- Housing of a four-jaw pneumatic gripper: holds the air and guides everything that moves.
- Datum: mounting face, z = 0; jaw 1 along +x.
- Mounting: Ø42 spigot; M6 screws from behind at (22, 14) and (-22, -14); M5 from the front at (22, -14) and (-22, 14); Ø4 dowels at x = ±26.5.
- Cap Ø41.9, z 3.9 to 7.5, behind it a DIN 472 ring.
- Piston Ø39.9, its 40 mm seal sweeping z 10 to 18.4. Its front recess, Ø20, must stop at z 21.2; the Ø38.5 rim round it reaches z 26.6.
- Stem Ø11.92, lip seal 12 x 16 x 2.5.
- Cam: four arms 7.6 wide, Ø32 overall, sweeping z 29 to 42.7.
- Four jaws at 90°: flange 16 wide, z 32.03 to 38.97; neck 7.97 wide.
- Cover Ø37.5 x 1, flush in front; M3 screws at (-10.5, 10.5) and (10.5, -10.5).
- Two M5 fittings; two switch grooves, 5 mouth, 6.4 inside.
- 8 bar; 234 N on a jaw at z = 74.
- 1,000 a year.

The body needs an airtight bore, hard slideways and low mass, so it is 6061-T6, hard anodised. An extrusion brings the undercut switch grooves. The rest is turned from both ends and milled.

At 62 across, the body holds the mounting screws outside the 40 mm bore. A wall from z = 27 to 29 parts the cylinder from the cam chamber and stops the cam. A boss rises from it to z = 21.2, with the stem's seal groove inside, and stops the piston. The well round the boss is 39.4 across, so its cutter stays 0.3 off the bore.

Two T-slots, 16.4 wide and 7 high, cross at the centre. Their upper corners have a 0.5 radius, because every grip bends the lips.

The pockets for the M5 heads leave 1.05 mm beside the slots of jaws 1 and 3. The screw positions leave little room for more, so I expect fatigue to start here.

The model, in CadQuery:

```python
"""Body."""

from math import atan2, cos, degrees, hypot, radians, sin, tan
import cadquery as cq

BODY_D, BODY_L = 62, 44
RIM_CHAMFER_W, RIM_CHAMFER_L = 2.5, 1.4
EDGE = 0.3
LEAD_W, LEAD_L = 0.4, 0.9  # lead-in for a seal
BORE_D = 40
FLOOR_Z, WALL_Z = 27, 29  # the two faces of the dividing wall
RECESS_D = 42  # H9 centring recess, which also takes the cap
RING_Z, RING_GROOVE_D, RING_GROOVE_W = 2, 44.5, 1.85  # groove to DIN 472 for a 42 bore
RING_GROOVE_LEAD = 0.3  # on its forward edge, which the cap's O-ring passes
STEP_Z = 7.5  # the cap's seat
BOSS_D, BOSS_Z, BOSS_CHAMFER = 19, 21.2, 0.5  # seal boss
WELL_D = BORE_D - 2 * EDGE  # the well round the boss is milled, and its cutter stays clear of the sealing bore
STEM_HOLE_D, STEM_CLEAR_D = 12, 12.4  # the stem's guide ahead of its seal, and the lip behind it, which bears nothing
STEM_GROOVE_D, STEM_GROOVE_Z, STEM_GROOVE_W = 16, BOSS_Z + 1, 2.8
CHAMBER_D, WING_ROOM_R = 22, 21  # room for the cam
SEAT_D, PLATE_T = 38, 1
PLATE_Z = BODY_L - PLATE_T
SWITCH_SPREAD = 35
SWITCH_ANGLES = (270 - SWITCH_SPREAD, 270 + SWITCH_SPREAD)
SWITCH_MOUTH, SWITCH_W, SWITCH_BREAK = 5, 6.4, 0.4
SWITCH_FLOOR_R, SWITCH_SHOULDER_R, SWITCH_LIP_R = 24.5, 28.2, 28.7
MOUNT_X, MOUNT_Y = 22, 14
MOUNT_THREADS = [(MOUNT_X, MOUNT_Y), (-MOUNT_X, -MOUNT_Y)]
MOUNT_HOLES = [(MOUNT_X, -MOUNT_Y), (-MOUNT_X, MOUNT_Y)]
MOUNT_M, MOUNT_DEPTH = 6, 12
THROUGH_D, POCKET_W, POCKET_DEPTH = 5.5, 9.5, 9
DOWEL_D, DOWEL_DEPTH, DOWEL_R, DOWEL_SLOT_L, DOWEL_SLOT_CORNER = 4, 4, 26.5, 5, 1.4
PORT_SPREAD = 25
OPEN_PORT, CLOSE_PORT = (90 + PORT_SPREAD, 9), (90 - PORT_SPREAD, 26)
PORT_M, PORT_DEPTH = 5, 5
SPOT_D, SPOT_R = 10, 30
ORIFICE_D = 1.3
THREADS = {3: (0.5, 2.5), 4: (0.7, 3.3), 5: (0.8, 4.2), 6: (1.0, 5.0)}
DRILL_POINT = 118
JAW_ANGLES = (0, 90, 180, 270)
SLOT_Z, SLOT_H, SLOT_W, SLOT_RELIEF = 32, 7, 16.4, 0.5
SLOT_ROOT_R = 0.5  # under the lips, which every grip bends
JAW_PLAY = 0.06  # 0.03 once coated
NECK_W = 7.97  # 8 h9, which the finger straddles
NECK_SLOT_W = NECK_W + JAW_PLAY  # 8 H9
LIP_CHAMFER = 0.4  # on the T-slot's lips, clears the strip that the grinding wheel leaves at the foot of the jaw's neck
SCREW_SPACING = 21
SCREWS = [(-SCREW_SPACING / 2, SCREW_SPACING / 2), (SCREW_SPACING / 2, -SCREW_SPACING / 2)]
SCREW_M = 3
SCREW_DEPTH = 8
PLATE_HOLE_D = 4.8  # leaves a land under the countersink
SCREW_SINK_D = PLATE_HOLE_D  # in the body, clears the rest of the head


def polar(r, angle, z=0):
    return (r * cos(radians(angle)), r * sin(radians(angle)), z)


def point_length(d):
    """The length of a twist drill's point."""
    return d / 2 / tan(radians(DRILL_POINT / 2))


def drill_depth(m, depth):
    return depth + 3 * THREADS[m][0]


def turned(profile):
    """A solid of revolution about Z from (diameter, z) corners."""
    return cq.Workplane("XZ").polyline([(d / 2, z) for d, z in profile]).close().revolve(360, (0, 0, 0), (0, 1, 0))


def tapped_hole(m, depth, sink_d):
    """A blind tapped hole with a countersunk mouth, from z = 0 down."""
    core, deep = THREADS[m][1], drill_depth(m, depth)
    return turned([(0, 0), (sink_d, 0), (m, (m - sink_d) / 2), (m, -depth), (core, -depth), (core, -deep), (0, -deep - point_length(core))])


def switch_groove():
    """Half of a switch groove's section as (radius, half width), from its floor out to the rim."""
    return [(SWITCH_FLOOR_R, SWITCH_W / 2), (SWITCH_SHOULDER_R, SWITCH_W / 2), (SWITCH_LIP_R, SWITCH_MOUTH / 2),
            (BODY_D / 2 - SWITCH_BREAK, SWITCH_MOUTH / 2), (BODY_D / 2, SWITCH_MOUTH / 2 + SWITCH_BREAK)]


def t_slot():
    """Half of a T-slot's section as (z, half width), from its relief up."""
    lip_z = SLOT_Z + SLOT_H
    return [(SLOT_Z - SLOT_RELIEF, NECK_SLOT_W / 2), (SLOT_Z, NECK_SLOT_W / 2), (SLOT_Z, SLOT_W / 2), (lip_z, SLOT_W / 2),
            (lip_z, NECK_SLOT_W / 2 + LIP_CHAMFER), (lip_z + LIP_CHAMFER, NECK_SLOT_W / 2), (BODY_L + 1, NECK_SLOT_W / 2)]


def mirrored(side):
    """A whole outline from the corners on its +Y side."""
    return [*[(x, -y) for x, y in side], *reversed(side)]


groove_end = RING_Z + RING_GROOVE_W
cylinder_room = turned([
    (0, 0), (RECESS_D + 2 * EDGE, 0), (RECESS_D, EDGE), (RECESS_D, RING_Z), (RING_GROOVE_D, RING_Z),
    (RING_GROOVE_D, groove_end), (RECESS_D + 2 * RING_GROOVE_LEAD, groove_end), (RECESS_D, groove_end + RING_GROOVE_LEAD), (RECESS_D, STEP_Z),
    (BORE_D + 2 * LEAD_W, STEP_Z), (BORE_D, STEP_Z + LEAD_L), (BORE_D, BOSS_Z - EDGE), (WELL_D, BOSS_Z), (WELL_D, FLOOR_Z),
    (BOSS_D, FLOOR_Z), (BOSS_D, BOSS_Z + BOSS_CHAMFER), (BOSS_D - 2 * BOSS_CHAMFER, BOSS_Z), (0, BOSS_Z)])
stem_room = turned([
    (0, BOSS_Z), (STEM_CLEAR_D + 2 * EDGE, BOSS_Z), (STEM_CLEAR_D, BOSS_Z + EDGE), (STEM_CLEAR_D, STEM_GROOVE_Z), (STEM_GROOVE_D, STEM_GROOVE_Z),
    (STEM_GROOVE_D, STEM_GROOVE_Z + STEM_GROOVE_W), (STEM_HOLE_D, STEM_GROOVE_Z + STEM_GROOVE_W), (STEM_HOLE_D, WALL_Z - EDGE),
    (STEM_HOLE_D + 2 * EDGE, WALL_Z), (0, WALL_Z)])
cam_room = turned([(0, WALL_Z), (CHAMBER_D, WALL_Z), (CHAMBER_D, PLATE_Z), (SEAT_D, PLATE_Z), (SEAT_D, BODY_L), (0, BODY_L)])
mount_thread = tapped_hole(MOUNT_M, MOUNT_DEPTH, MOUNT_M + 2 * EDGE).rotate((0, 0, 0), (1, 0, 0), 180)
mount_hole = turned([(0, 0), (THROUGH_D + EDGE, 0), (THROUGH_D, EDGE / 2), (THROUGH_D, BODY_L), (0, BODY_L)])
screw_thread = tapped_hole(SCREW_M, SCREW_DEPTH, SCREW_SINK_D)
port_thread = tapped_hole(PORT_M, PORT_DEPTH, PORT_M + EDGE)

# Extruded profile with its two switch grooves
body = turned([
    (0, 0), (BODY_D - 2 * EDGE, 0), (BODY_D, EDGE), (BODY_D, BODY_L - RIM_CHAMFER_L),
    (BODY_D - 2 * RIM_CHAMFER_W, BODY_L), (0, BODY_L)])
groove = cq.Workplane("XY").polyline(mirrored(switch_groove())).close().extrude(BODY_L)
for a in SWITCH_ANGLES:
    body = body.cut(groove.rotate((0, 0, 0), (0, 0, 1), a))

# Cylinder, stem guide and cam chamber
body = body.cut(cylinder_room).cut(stem_room).cut(cam_room)

# Two T-slots that cross, and room for the wings under them
slot = (
    cq.Workplane("ZX")
    .polyline(mirrored(t_slot()))
    .close()
    .extrude(BODY_D, both=True)
    .edges("|Y")
    .edges("<X or >X")
    .edges(">Z")
    .fillet(SLOT_ROOT_R)
)
wing_room = cq.Workplane("XY", origin=(0, 0, WALL_Z)).slot2D(2 * WING_ROOM_R, NECK_SLOT_W).extrude(SLOT_Z - WALL_Z)
for a in JAW_ANGLES[:2]:
    body = body.cut(slot.rotate((0, 0, 0), (0, 0, 1), a))
for a in JAW_ANGLES[:2]:
    body = body.cut(wing_room.rotate((0, 0, 0), (0, 0, 1), a))

# Mounting threads, through holes and the pockets for their screws' heads
for x, y in MOUNT_THREADS:
    body = body.cut(mount_thread.translate((x, y, 0)))
for x, y in MOUNT_HOLES:
    body = body.cut(mount_hole.translate((x, y, 0)))
pocket_angle = degrees(atan2(-MOUNT_Y, MOUNT_X))
pocket_l = 2 * (BODY_D / 2 - hypot(MOUNT_X, MOUNT_Y)) + POCKET_W
pockets = (
    cq.Workplane("XY", origin=(0, 0, BODY_L))
    .pushPoints([polar(r, pocket_angle) for r in (BODY_D / 2, -BODY_D / 2)])
    .slot2D(pocket_l, POCKET_W, pocket_angle)
    .extrude(-POCKET_DEPTH)
)
body = body.cut(pockets)

# Dowel hole and dowel slot
dowel_hole = cq.Workplane("XY").center(DOWEL_R, 0).circle(DOWEL_D / 2).extrude(DOWEL_DEPTH)
dowel_slot = (
    cq.Workplane("XY")
    .center(-DOWEL_R, 0)
    .rect(DOWEL_SLOT_L, DOWEL_D)
    .extrude(DOWEL_DEPTH)
    .edges("|Z")
    .fillet(DOWEL_SLOT_CORNER)
)
body = body.cut(dowel_hole).cut(dowel_slot)

# Threads for the end plate
for x, y in SCREWS:
    body = body.cut(screw_thread.translate((x, y, PLATE_Z)))

# Air ports
for a, z in (OPEN_PORT, CLOSE_PORT):
    plane = cq.Plane(origin=polar(SPOT_R, a, z), xDir=(0, 0, 1), normal=polar(1, a))
    spot = cq.Workplane(plane).circle(SPOT_D / 2).extrude(BODY_D / 2)
    orifice = cq.Workplane(plane).circle(ORIFICE_D / 2).extrude(-(SPOT_R - BORE_D / 2 + 1))
    thread = cq.Workplane(obj=port_thread.val().moved(plane.location))
    body = body.cut(spot).cut(thread).cut(orifice)

result = body
```
